- Holds a slide-in battery under a small drone's frame. Datum: the frame's underside at the craft's centre, z up, +y to the rear.
- Pack: body 11.2 x 6.2 mm, its top at z = -2.5. It enters from the rear and must stop with its 12.8 x 7.8 mm end cap at y = 22.3. A foam pad presses it down between y = -10.5 and 4.5.
- Frame: four bosses at (±9, ±8), 3.2 mm deep, for 1.2 x 5 mm screws from below. Above the datum, a cross bridge ends at y = 19.4, and two guard rings behind it leave x = ±5.85 free.
- With the pack out, a USB plug grip of 10.6 x 8.5 mm comes up at (0, 9.55).
- Two 1.3 mm leads cross the sides at y = 15 to 17, just under the frame.
- The ground is at z = -13.2.
- Loads: a brief 20 N from a fingertip, sideways or down.
- Yearly need: 300.

A sleeve 32 mm long, from y = -9.7 to 22.3, guides the pack with 0.3 mm of play each side, and its rear end is the stop for the proud cap. Walls and floor are 1 mm, which leaves 3.5 mm to the ground.

I print it in PETG standing on its rear end. The beads then run round the section, so a sideways push bends the walls along them and doesn't peel layers apart. That direction shapes the rest: the ears grow out at 45 degrees, and the lead notches and the floor's USB opening narrow with 45 degree slopes.

A 4 mm long roof closes the mouth to a hoop, 0.5 mm above the pack, so the side walls can't spread there. The ears are 1.8 mm thick, so a 5 mm screw uses the boss's full 3.2 mm. Two tenons, 1.4 mm high, stand between the guard rings and steady the rear end. The USB opening is 11.8 x 9.3 mm at its full width.

The part in CadQuery (millimetres):

```python
"""Battery cradle. A sleeve screwed under the frame; the battery's cap stops on its rear end. z = 0 is the frame's underside."""

from math import cos, radians, sin, sqrt
import cadquery as cq

HOLE_SQUARE = 26
POST_R = HOLE_SQUARE / sqrt(2)
BRIDGE_W = 2
BOSS_X = 9
BOSS_Y = 8
LEAD_IN = 0.3
CELL_W, CELL_T = 11.2, 6.2
CELL_L = 44
CELL_FRONT = -21.7
CRADLE_WALL, CRADLE_PLAY = 1, 0.3
HOOP_L, HOOP_PLAY = 4, 0.5
EAR_D = 3.4
EAR_T = 1.8
TENON_W, TENON_H, TENON_PLAY = 1.5, 1.4, 0.2
NOTCH_L, NOTCH_H = 5.8, 2.5  # for the supply leads
FOAM_FITTED = 2.5
CRADLE_DEPTH = CELL_T + FOAM_FITTED
CRADLE_REAR = CELL_FRONT + CELL_L
USB_Y = 9.55
USB_GRIP_T, USB_PLAY = 8.5, 0.4  # the grip of a USB micro-B plug is 10.6 x 8.5 at most
FOOT_HOLE = 1.4


def polar(r, angle):
    return r * cos(radians(angle)), r * sin(radians(angle))


inner, floor = CELL_W / 2 + CRADLE_PLAY, -CRADLE_DEPTH
outer, hoop = inner + CRADLE_WALL, CRADLE_REAR - HOOP_L
rear_end = cq.Plane(origin=(0, CRADLE_REAR, 0), xDir=(1, 0, 0), normal=(0, -1, 0))
length = CRADLE_REAR + BOSS_Y + EAR_D / 2

channel = (
    cq.Workplane(rear_end)
    .center(0, floor / 2)
    .rect(2 * inner, CRADLE_DEPTH)
    .extrude(length)
    .edges("|Y and <Z")
    .fillet(CRADLE_WALL / 2)
)
cradle = (
    cq.Workplane(rear_end)
    .center(0, (floor - CRADLE_WALL) / 2)
    .rect(2 * outer, CRADLE_DEPTH + CRADLE_WALL)
    .extrude(length)
    .edges("|Y and <Z")
    .fillet(1.5 * CRADLE_WALL)
    .cut(channel)
)

# the roof closes the mouth to a hoop
roof_t = FOAM_FITTED - HOOP_PLAY
roof = cq.Workplane(rear_end).center(0, -roof_t / 2).rect(2 * inner, roof_t).extrude(HOOP_L)
cradle = cradle.union(roof)
mouth = cradle.faces(">Y").val().innerWires()[0]
cradle = cradle.newObject(mouth.Edges()).chamfer(LEAD_IN)

# they stand between the rear ducts, behind the bridge
tenons = (
    cq.Workplane(rear_end)
    .center(0, TENON_H / 2)
    .rarray(2 * (inner - TENON_PLAY) - TENON_W, 1, 2, 1)
    .rect(TENON_W, TENON_H)
    .extrude(CRADLE_REAR - POST_R - BRIDGE_W / 2 - TENON_PLAY)
    .edges("|Y and >Z")
    .chamfer(LEAD_IN)
)
cradle = cradle.union(tenons)

# ears, which slope at 45 degrees to the rear
r, reach = EAR_D / 2, BOSS_X - outer
for y in (-BOSS_Y, BOSS_Y):
    ear = (
        cq.Workplane("XY", origin=(BOSS_X, y, 0))
        .moveTo(-reach, -r)
        .lineTo(0, -r)
        .threePointArc(polar(r, -22.5), polar(r, 45))
        .lineTo(-reach, reach + r * sqrt(2))
        .close()
        .moveTo(0, 0)
        .circle(FOOT_HOLE / 2)
        .extrude(-EAR_T)
    )
    cradle = cradle.union(ear).union(ear.mirror("YZ"))

# the supply leads cross the walls here
notch = (
    cq.Workplane("YZ", origin=(0, hoop, 0))
    .polyline([(0, 0), (-NOTCH_L, 0), (NOTCH_H - NOTCH_L, -NOTCH_H), (0, -NOTCH_H)])
    .close()
    .extrude(outer, both=True)
)
cradle = cradle.cut(notch)

# with the battery out, a straight USB plug passes up through the floor
half = USB_GRIP_T / 2 + USB_PLAY
usb = (
    cq.Workplane("XY", origin=(0, USB_Y, floor - CRADLE_WALL))
    .polyline([
        (inner, half),
        (-inner, half),
        (-inner, -half),
        (-inner / 2, -half - inner / 2),
        (inner / 2, -half - inner / 2),
        (inner, -half),
    ])
    .close()
    .extrude(2 * CRADLE_WALL)
)
cradle = cradle.cut(usb)

result = cradle
```
